- The fixed half of a hand-turned swivel that carries a 60 kg stone slab and its lifting head.
- Datum: underside of the mounting plate above; depths run down from it.
- Mounting plate: four M8 screws at 36 mm radius, on the diagonals, reaching about 15 mm down.
- Inside: two 6006 bearings (55 mm outside, 13 mm wide) and two 40 mm sleeves, stacked from depth 0 to 106. The stack hangs its load downward.
- Brake disc turning below: top face at depth 119.5; its screw heads rise to 113.5 within 35 mm radius.
- Brake caliper: seat at depth 102, two M8 at 52 mm radius, 40 degrees either side of +y. Its lugs reach in to 34 mm radius from the seat up to depth 90, its cylinder to 41 mm up to depth 57, its body to 61 mm below the seat.
- Loads: 1,600 N hanging, 244 N m tilting, 4.6 kN on each bearing.
- Wet stone dust; keep it light. 60 needed yearly.

Both bearings must be in line, so their seats are one 55 H7 bore, 106 mm long, cut in one pass from the top. A lip 4 mm thick, with a 50 mm hole, closes the lower end and carries the hanging load.

The outside is a spool turned from 6061 bar. The waist is 66 mm across, which clears the caliper's lugs by 1 mm. Its 5.5 mm wall sees 244,000 / 14,600 mm3 = 17 MPa. The upper rim is 88 mm across and 26 mm high, enough for threads 18 mm deep and their drill points.

The foot is 120 mm across and 14 mm thick. It stops 1 mm short of the caliper's body and takes its two M8 screws. A recess in its underside, 74 mm wide and 6 mm deep, lets the disc's screw heads turn with 3.5 mm above them. The housing is powder-coated, with the bore, the threads, the top face and the caliper's seat masked: a coat 0.08 mm thick would take 0.16 mm off the bore, and the bearings would not go in.

CAD program (build123d, mm):

```python
"""Swivel housing. Z runs up, and the mounting plate's underside is at z = 135: depth = 135 - z."""

from build123d import *

LEAD_IN = 0.5
BEARING_D = 55
BEARING_W = 13
BEARING_Z = 29
SLEEVE_L = 40
SLEEVE_BORE = 50
UPPER_BEARING_Z = BEARING_Z + BEARING_W + SLEEVE_L
LOCK_NUT_Z = UPPER_BEARING_Z + BEARING_W
FOOT_D, FOOT_Z, FOOT_TOP, RECESS_D, RECESS_TOP = 120, 19, 33, 74, 25
HOUSING_D, HOUSING_RIM_D, HOUSING_RIM_L = 66, 88, 26
HOUSING_TOP = LOCK_NUT_Z + SLEEVE_L
MOUNT_SCREWS = [place.position for place in PolarLocations(36, 4, 45)]
MOUNT_THREAD_L = 18
CALIPER_SCREWS = [place.position for place in PolarLocations(52, 2, 50, 80, endpoint=True)]
UP = (Align.CENTER, Align.CENTER, Align.MIN)
CUT = Mode.SUBTRACT


def half_section(*loops):
    """A section to revolve about z, from (radius, z) points or (radius, z, corner radius)."""
    points = [point for loop in loops for point in loop]
    with BuildSketch(Plane.XZ) as section:
        Polygon(*[point[:2] for point in points], align=None)
        for r, z, radius in (point for point in points if len(point) == 3):
            fillet(section.vertices().sort_by_distance((r, z, 0))[0], radius)
    return section.sketch


def barrel(d, start, end, on=Plane.XY, mode=Mode.ADD):
    with Locations(on.offset(start)):
        Cylinder(d / 2, end - start, align=UP, mode=mode)


def wall(d, start, end, edge=LEAD_IN):
    """Points along an outside diameter, chamfered at both ends."""
    return [(d / 2 - edge, start), (d / 2, start + edge), (d / 2, end - edge), (d / 2 - edge, end)]


def bore(d, start, end, edge=LEAD_IN):
    """Points down a bore, chamfered at both ends."""
    return [(d / 2 + edge, end), (d / 2, end - edge), (d / 2, start + edge), (d / 2 + edge, start)]


HOUSING_FOOT = wall(FOOT_D, FOOT_Z, FOOT_TOP)
HOUSING_WAIST = [(HOUSING_D / 2, FOOT_TOP), (HOUSING_D / 2, HOUSING_TOP - HOUSING_RIM_L)]
HOUSING_RIM = [(HOUSING_RIM_D / 2, HOUSING_TOP - HOUSING_RIM_L), *wall(HOUSING_RIM_D, 0, HOUSING_TOP, 1)[2:]]
HOUSING_SEAT = [(BEARING_D / 2 + 1, HOUSING_TOP), (BEARING_D / 2, HOUSING_TOP - 1), (BEARING_D / 2, BEARING_Z), (SLEEVE_BORE / 2, BEARING_Z)]
HOUSING_RECESS = [(SLEEVE_BORE / 2, RECESS_TOP), (RECESS_D / 2, RECESS_TOP), *bore(RECESS_D, FOOT_Z, RECESS_TOP)[2:]]  # covers the disc's screws

with BuildPart() as housing:
    revolve(half_section(HOUSING_FOOT, HOUSING_WAIST, HOUSING_RIM, HOUSING_SEAT, HOUSING_RECESS), Axis.Z)
    with Locations(*MOUNT_SCREWS):
        barrel(8, HOUSING_TOP - MOUNT_THREAD_L, HOUSING_TOP, mode=CUT)
        barrel(6.8, HOUSING_TOP - MOUNT_THREAD_L - 4, HOUSING_TOP, mode=CUT)
    with Locations(*CALIPER_SCREWS):
        barrel(8, FOOT_Z, FOOT_TOP, mode=CUT)

result = housing.part
```
